A picking tool holds a cucumber's stalk between a moving jaw and a fixed finger. This part closes the underside of the tool over the jaw's servo and provides that finger.

Datum: tool axis and mounting face; x up, z forward.
- Tool body: flat underside at x -25.5, 40 mm wide, open in the middle, with solid side walls from y ±14.5 to ±20, between z 50 and 123.
- Jaw: pivots at y 0, z 88, hub 24.5 mm across. Its arm moves between x -27 and -33 and swings 35° toward -y.
- Finger pad: 20 x 8 x 2 mm rubber, centred on x -31, z 168, its back at y 7, facing -y.
- Grip: up to 41 N on the pad.
- Removable for service. Spray and plant sap.
- Ten a year.

Cover and finger in one piece keep the fixed pad in place without a joint. The shape has a pocket, a side opening and an arm, so at ten a year I print it in PA12 powder, with no tool and no supports.

The shell is 10.5 mm deep. Its pocket leaves 0.5 mm under the jaw's arm and a floor of about 2.5 mm. From z 77 forward the -y side is open, so the jaw can swing out.

The finger is 8 mm thick, as wide as the pad, and 9 mm deep at its root. There 41 N at 44 mm gives 1,800 / 108 = 17 MPa, well under half of what printed PA12 stands.

Four small screws go up into the body's side walls, at y ±17.25. Two sit at the rear, one at z 72 just before the opening, and one at z 116 beside the finger's root, where the grip pulls. Their heads are sunk 6.5 mm. In sides flush with the body's, their 4.6 mm seats would leave only 0.45 mm of wall on the outside, and powder printing needs about 0.7 mm. So the shell's sides stand 0.5 mm proud of the body, at y ±20.5, which leaves 0.95 mm.

CAD program (build123d, mm):

```python
"""Tool cover."""

import math
from collections import namedtuple
from build123d import *

PITCH = {2: 0.4, 2.5: 0.45, 3: 0.5, 4: 0.7, 5: 0.8, 6: 1, 8: 1.25}
X = Vector(1, 0, 0)
Z = Vector(0, 0, 1)
TOOL_HALF = 20
TOOL_BOTTOM = -36
TOOL_SPLIT = -25.5
TOOL_ROOT = 50
TOOL_TIP = 202
SERVO = (34, 28.5, 46.5)
SERVO_TOP = 14
HORN = (20.5, 2)
JAW_AXIS = 88
HORN_X = SERVO_TOP - SERVO[0] - HORN[1]
JAW_DROP = 5
JAW_T = 6
PAD = (8, 20, 2)
PAD_Z = 168
FINGER_Y = 7
PAD_X = HORN_X - JAW_DROP - PAD[0] / 2
COVER_SCREWS_AT = [(17.25, 58), (-17.25, 58), (-17.25, 72), (17.25, 116)]
Bore = namedtuple("Bore", "at along d depth through thread sink seat", defaults=(True, 0, 0, None))


def frame(origin, z_dir=Z, x_dir=None):
    return Location(Plane(origin=origin, z_dir=z_dir, x_dir=x_dir))


def section(points, plane=Plane.XY):
    """A polygon's sketch; a third number rounds that corner."""
    with BuildSketch(plane) as sketch:
        with BuildLine():
            Polyline(*[p[:2] for p in points], close=True)
        make_face()
        for x, y, radius in (p for p in points if len(p) > 2 and p[2]):
            fillet(sketch.vertices().sort_by_distance((x, y, 0))[0], radius)
    return sketch.sketch


def hole_shape(h):
    core = (h.d - PITCH[h.d] if h.thread and not h.through else h.d) / 2
    wall = [(h.d / 2, 0)]
    if h.sink:
        wall = [(h.sink / 2, 0), (h.d / 2, (h.sink - h.d) / 2)]
    if h.seat:
        wall = [(h.seat[0] / 2, 0), (h.seat[0] / 2, h.seat[1]), (h.d / 2, h.seat[1])]
    if core < h.d / 2:
        wall += [(h.d / 2, h.thread), (core, h.thread)]
    end = h.depth + (0.7 if h.through else 0)
    outline = [(0, -0.2), (wall[0][0], -0.2), *wall[not h.sink:], (core, end), (0, end + (0 if h.through else core * math.tan(math.radians(31))))]
    return Solid.revolve(Face(Wire.make_polygon([(r, 0, z) for r, z in outline])), 360, Axis.Z).moved(frame(h.at, h.along))


def drill(holes):
    add([hole_shape(h) for h in holes], mode=Mode.SUBTRACT)


def block(x0, x1, y0, y1, z0, z1, mode=Mode.ADD):
    with Locations(((x0 + x1) / 2, (y0 + y1) / 2, (z0 + z1) / 2)):
        Box(abs(x1 - x0), abs(y1 - y0), abs(z1 - z0), mode=mode)


def tool_cover_screws():
    return [Bore(Vector(TOOL_BOTTOM, y, z), X, 2.6, TOOL_SPLIT - TOOL_BOTTOM, seat=(4.6, 6.5)) for y, z in COVER_SCREWS_AT]


arm_low = HORN_X - JAW_DROP - JAW_T - 0.5
side = TOOL_HALF + 0.5  # proud of the body, for a wall that prints outside the screws' heads
with BuildPart() as part:
    extrude(section([(TOOL_SPLIT, TOOL_ROOT + 0.2), (TOOL_BOTTOM, TOOL_ROOT + 0.2), (TOOL_BOTTOM, 112, 20), (arm_low - 1.5, 124), (TOOL_SPLIT, 124)], Plane.XZ), amount=side, both=True)
    extrude(section([(FINGER_Y + 4, 105), (TOOL_HALF, 105), (TOOL_HALF, PAD_Z + 6), (16, TOOL_TIP - 8), (12, TOOL_TIP - 8), (FINGER_Y, PAD_Z + 12), (FINGER_Y, PAD_Z - 12), (FINGER_Y + 4, PAD_Z - 24)],
                    Plane.YZ.offset(PAD_X)), amount=PAD[0] / 2, both=True)
    block(TOOL_SPLIT, arm_low, -side, FINGER_Y + 4, JAW_AXIS - 11, 126, Mode.SUBTRACT)
    block(TOOL_SPLIT, arm_low, -SERVO[1] / 2, SERVO[1] / 2, TOOL_ROOT + 3, JAW_AXIS + 14, Mode.SUBTRACT)
    drill(tool_cover_screws())

result = part.part
```
